A dry housing for an underwater vehicle's electronics needs its cylindrical body, tight at 200 m in sea water, which is 2.0 MPa outside and air within. From either end face, a plug enters 24 mm, 108.3 mm in diameter for its first 6.4 mm and 106.9 beyond, with O-rings of 3 mm cord that start 10 mm in and are made for a 107 mm bore; three M3 screws lock it 4.5 mm from the face, at 90°, 210° and 330°. Between the plugs the equipment takes 322 mm of length, the frame leaves an opening 130 mm wide, the clamps will be cut to suit, and 150 bodies are built a year.

Collapse, not strength, sets the wall. With 107 mm inside and 114 mm outside, even an endless aluminium tube holds 2E/(1−ν²) × (3.5/114)³ = 4.5 MPa, over twice the load. The hoop stress at the bore is only about 34 MPa. Equipment and two plugs make the length 322 + 48 = 370 mm.

I start from extruded 6061-T6 tube. An extruded bore is not true enough for O-rings, so it is bored right through, half from each end, and the tube is hard anodised against sea water.

The lock holes could cut the O-rings as a plug goes in. So each mouth is 0.7 mm larger in radius for its first 6.7 mm, just past the holes, and then narrows over 2 mm. The rings pass the holes without touching them and are squeezed by the slope. They seal further in, so the holes lie on the wet side and need no seals of their own.

The model, in CadQuery:

```python
"""Electronics tube."""

import cadquery as cq

CLEAR = {2.2: 2.4, 2.5: 2.9, 3: 3.4, 4: 4.5, 5: 5.5, 6: 6.6}
UPPER_L = 370
UPPER_D = 114
UPPER_BORE = 107
PLUG_LEAD = (2, 0.7)
LOCK_AT = 4.5
UPPER_LOCKS = (90, 210, 330)
MOUTH_L = 6.7

outside = UPPER_D
bore = UPPER_BORE
length = UPPER_L
locks = UPPER_LOCKS

long, deep = PLUG_LEAD
mouth = [(bore / 2 + deep, 0), (bore / 2 + deep, MOUTH_L), (bore / 2, MOUTH_L + long)]
wall = [(outside / 2, length), (outside / 2, 0), *mouth, *[(r, length - z) for r, z in reversed(mouth)]]
tube = cq.Workplane("XZ").polyline(wall).close().revolve(360, (0, 0), (0, 1))

lock_holes = (
    cq.Workplane("YZ")
    .pushPoints([(0, LOCK_AT), (0, length - LOCK_AT)])
    .circle(CLEAR[3] / 2)
    .extrude(outside)
)
for a in locks:
    tube = tube.cut(lock_holes.rotate((0, 0, 0), (0, 0, 1), a))

result = tube
```
